A rubber cable elbow is pulled off its bushing by a hook through an eye on its back, and this insert carries that pull of up to 1300 N into the rubber. Measured from the cable axis along the pull, the elbow's back wall runs from 26.5 to 35.5 mm and is 48 mm wide there; the rubber eye beyond is 38 mm wide, 11 mm thick and ends at 61 mm. The eye's opening, 17.4 mm wide from 37 to 52.7 mm, must still take a 10 mm hook, and an M6 clamp screw bears on the insert's outer end. The elbow works in flooded pits, and 30,000 are made a year.

Rubber alone would stretch under the hook, so the eye gets a plate of 4 mm stainless 304, which also stands the wet. At 30,000 a year a flat part suits stamping: the window is pierced, then the outline blanked. No web is under 5.5 mm.

The crown over the hook is 6.3 mm deep. Taken as a beam built into the side webs, it sees 1300 × 27.7/8 ÷ 26.5 mm³ = 170 MPa, against a yield of 230. The side webs are 8.3 mm wide and carry 20 MPa in tension, plus up to 98 MPa in bending from the crown's ends.

The foot is 45 mm wide, 9 mm more than the plate above it, so it hooks under the back wall's rubber. The window runs 2.5 mm below the opening's floor, and the rubber that fills this gap straps the foot down. The window narrows to 14 mm there, which leaves bare steel in the opening's corners for the mould to grip.

The part in FreeCAD (millimetres):

```python
"""Eye core."""

import math

import FreeCAD as App
import Part
from FreeCAD import Vector

WALL = 2.5
CORNER_BLEND = 2
ROOM_X = 26.5
EYE_X = 61
EYE_W = 38
EYE_CORNER_X = 50
EYE_TOP_W = 26
EYE_ROOT_X = 37
EYE_HOLE_X = 44
RIDGE_R = 8.7
CORE_T, CORE_COVER, CORE_FOOT_X, CORE_FOOT_L, CORE_FOOT_W = 4, 1, ROOM_X + WALL, 4.5, 45
CORE_BRIDGE = 2.5  # rubber that runs through the window and straps the foot down
CORE_HOLE_R = RIDGE_R + CORE_COVER
LAND_X, LAND_Y, LAND_RAMP = 38.5, 7, 2.5  # bare in the hole's corners, where the mould grips the steel


def outline(points):
    """A face through rounded corners (x, y, radius)."""
    corners = [Vector(x, y, 0) for x, y, radius in points]
    arcs = []
    for i, (x, y, radius) in enumerate(points):
        corner = corners[i]
        to_last = (corners[i - 1] - corner).normalize()
        to_next = (corners[(i + 1) % len(corners)] - corner).normalize()
        inward = (to_last + to_next).normalize()
        half = to_last.getAngle(to_next) / 2
        setback = radius / math.tan(half)
        arcs.append(Part.Arc(corner + to_last * setback,
                             corner + inward * (radius / math.sin(half) - radius),
                             corner + to_next * setback))
    edges = []
    for i, arc in enumerate(arcs):
        edges.append(Part.LineSegment(arcs[i - 1].EndPoint, arc.StartPoint).toShape())
        edges.append(arc.toShape())
    return Part.Face(Part.Wire(edges))


def both_sides(points):
    return points + [(x, -y, radius) for x, y, radius in reversed(points)]


CORE_OUTLINE = both_sides([
    (CORE_FOOT_X, CORE_FOOT_W / 2, CORE_T / 2), (CORE_FOOT_X + CORE_FOOT_L, CORE_FOOT_W / 2, CORE_T / 2),
    (CORE_FOOT_X + CORE_FOOT_L, EYE_W / 2 - CORE_COVER, CORNER_BLEND), (EYE_CORNER_X - CORE_COVER / 2, EYE_W / 2 - CORE_COVER, CORE_T),
    (EYE_X - CORE_COVER, EYE_TOP_W / 2 - CORE_COVER, CORE_T)])
CORE_WINDOW = both_sides([
    (EYE_ROOT_X - CORE_BRIDGE, LAND_Y, CORNER_BLEND), (LAND_X, LAND_Y, CORNER_BLEND),
    (LAND_X + LAND_RAMP, CORE_HOLE_R, CORNER_BLEND), (EYE_HOLE_X + CORE_HOLE_R, CORE_HOLE_R, CORE_HOLE_R - 0.5)])

thickness = Vector(0, 0, CORE_T)
core = outline(CORE_OUTLINE).extrude(thickness).cut(outline(CORE_WINDOW).extrude(thickness))

result = core.translated(Vector(0, 0, -CORE_T / 2))
Part.show(result)
```
